- One side of a cage that guards a recording camera on a quadcopter's upper deck; two stand 36 mm apart inside.
- Datum: distance ahead of the craft's centre, and height above the deck's upper face, mm.
- Deck: 2 mm thick, with slots 8.2 x 2.2 at 40, 66 and 95.
- Below the deck, an M3 tapped bar end at (66, -5.2).
- Crossbars, M3 tapped ends: (70, 33) and (106, 11.5).
- Camera tray tab, 8 x 2, centred at (89.9, 7.4) and rising 15° forward.
- Camera: lower rear edge at (57, 0.7), 47 long, 17 high, tilted 15° up, with 3.5 mm more of lens.
- Upside down in a 1.5 m drop, each side may take 155 N.
- Dry fields; 800 a year.

A flat frame in 2 mm phenolic laminate can be routed in one piece and is the same on both sides. Its outline runs about 6 mm ahead of the lens and 37 mm above the deck, so the ground meets the hoop before the camera. Four windows save weight.

The member over the longest window spans 35 mm and is about 5.5 mm deep at its rear end. The boss on it stands highest and takes the blow 14.6 mm from that end. Taken as fixed at its ends, 155 N gives 155 x 14.6 x 20.4²/35² = 769 N mm on 10.1 mm³, or 76 MPa. A drop test must confirm that.

The rim ahead of the front window is left whole, 6.2 mm wide at its narrowest. If the craft lands upside down and nose-low on it, 155 N over 13.5 mm gives 155 x 13.5/8 = 262 N mm on 12.8 mm³, or about 20 MPa, and phenolic laminate breaks at some 100 to 150 MPa. A curved slot 2.8 mm wide along this rim would save only 0.13 g and leave a strip outside it 1.7 mm wide at its middle. There 155 N over 14.5 mm gives 155 x 14.5/8 = 281 N mm on 1 mm³, or about 280 MPa.

Two 8 mm tabs locate the hoop in the deck. A longer lug between them passes through and is screwed to the bar below. Its hole is 3.4 mm, so the hoop can seat on the deck before the screw is tightened. A 4 mm radius boss surrounds the upper crossbar hole.

CAD program (CadQuery, mm):

```python
"""Hoop. x is the distance ahead of the craft's centre; y counts from the lower deck's upper face, 36 mm (TOP_H) below the brief's datum."""

import cadquery as cq

PLATE = 2.0
TAB_PLAY = 0.2  # epoxy fills this play round the camera tray's tab
TAB_LEAD = 0.3  # on the tips of tabs
SLOT_RELIEF = 0.65  # radius in the corners of slots
TAB_RELIEF = 0.85  # radius at the roots of tabs
M3_CLEAR = 3.2
M3_FREE = 3.4
TAPE = 1.0
DECK_GAP = 34
TOP_H = DECK_GAP + PLATE
SQUARE_BAR = 6.35
HOOP = [(29, TOP_H, 0), (42, 56, 30), (61, 69.5, 30), (84, 70, 15), (92, 72.5, 15), (104, 70.8, 12), (113, 57, 20), (110.5, 44.5, 8), (104, TOP_H, 0)]  # with corner radius
HOOP_WINDOWS = [
    [(53, 58.5), (68, 61.5), (93, 63.8), (73, 51)],
    [(78.5, 49.3), (101, 64.5), (103, 57), (102, 51), (89, 46.7)],
    [(36, 43), (46, 53), (53, 55), (68.5, 48.7), (61, 43.8)],
    [(63, 42), (74, 47), (84, 42)],
]
HOOP_BOSS_R = 4
CAGE_BARS = [(70, 69), (106, 47.5)]
CLEAT_AT = 66
CLEAT_H = DECK_GAP - SQUARE_BAR / 2
HOOP_TABS, HOOP_TAB, HOOP_LUG = (40, 95), 8, 8
CAMERA_TILT, CAMERA_Y, CAMERA_H = 15, -57, 36.7  # the recording camera's lower rear edge
TRAY_TAB_AT = 33.5
TRAY_TAB = 8


def tab_slot(length, width):
    """A slot for a tab, its corners relieved so that the tab's square edges go in."""
    x, y, r = (length + TAB_PLAY) / 2, (width + TAB_PLAY) / 2, SLOT_RELIEF
    return (
        cq.Workplane("XY")
        .moveTo(-x, -y)
        .threePointArc((-x + r, -y - r), (-x + 2 * r, -y))
        .lineTo(x - 2 * r, -y)
        .threePointArc((x - r, -y - r), (x, -y))
        .lineTo(x, y)
        .threePointArc((x - r, y + r), (x - 2 * r, y))
        .lineTo(-x + 2 * r, y)
        .threePointArc((-x + r, y + r), (-x, y))
        .close()
        .extrude(PLATE)
    )


def tab(length, height):
    """A tab that hangs from the x axis, with a lead-in at its tip."""
    x = length / 2
    return (
        cq.Workplane("XY")
        .polyline([
            (-x, 0),
            (-x, TAB_LEAD - height),
            (TAB_LEAD - x, -height),
            (x - TAB_LEAD, -height),
            (x, TAB_LEAD - height),
            (x, 0),
        ])
        .close()
        .extrude(PLATE)
    )


def tab_roots(at, length):
    """The centres of the reliefs that let a plate's shoulders seat beside its tab."""
    reach = length / 2 + TAB_RELIEF
    return [(at - reach, TOP_H), (at + reach, TOP_H)]


def rounded_outline(corners):
    """A polygon through (x, y, corner radius)."""
    points = [corner[:2] for corner in corners]
    outline = cq.Sketch().polygon(points + points[:1])
    for x, y, radius in corners:
        if radius:
            outline = outline.vertices(cq.selectors.NearestToPointSelector((x, y, 0))).fillet(radius).reset()
    return outline


hoop = (
    cq.Workplane("XY")
    .placeSketch(rounded_outline(HOOP))
    .extrude(PLATE)
    .union(cq.Workplane("XY").center(*CAGE_BARS[0]).circle(HOOP_BOSS_R).extrude(PLATE))
)

tabs = [(at, HOOP_TAB, PLATE) for at in HOOP_TABS]
tabs.append((CLEAT_AT, HOOP_LUG, TOP_H - CLEAT_H + HOOP_LUG / 2))
for at, length, height in tabs:
    hoop = (
        hoop.pushPoints(tab_roots(at, length))
        .circle(TAB_RELIEF)
        .cutBlind(PLATE)
        .union(tab(length, height).translate((at, TOP_H, 0)))
    )

for window in HOOP_WINDOWS:
    opening = rounded_outline([(*corner, 0.9) for corner in window])
    hoop = hoop.cut(cq.Workplane("XY").placeSketch(opening).extrude(PLATE))

hoop = hoop.pushPoints(CAGE_BARS).circle(M3_CLEAR / 2).cutBlind(PLATE)
# wide, so that the hoop seats on the deck before its screw is tightened
hoop = hoop.pushPoints([(CLEAT_AT, CLEAT_H)]).circle(M3_FREE / 2).cutBlind(PLATE)

tray = cq.Location((-CAMERA_Y, CAMERA_H, 0), (0, 0, 1), CAMERA_TILT) * cq.Location((TRAY_TAB_AT, -TAPE - PLATE / 2, 0))
hoop = hoop.cut(cq.Workplane(obj=tab_slot(TRAY_TAB, PLATE).val().moved(tray)))

result = hoop
```
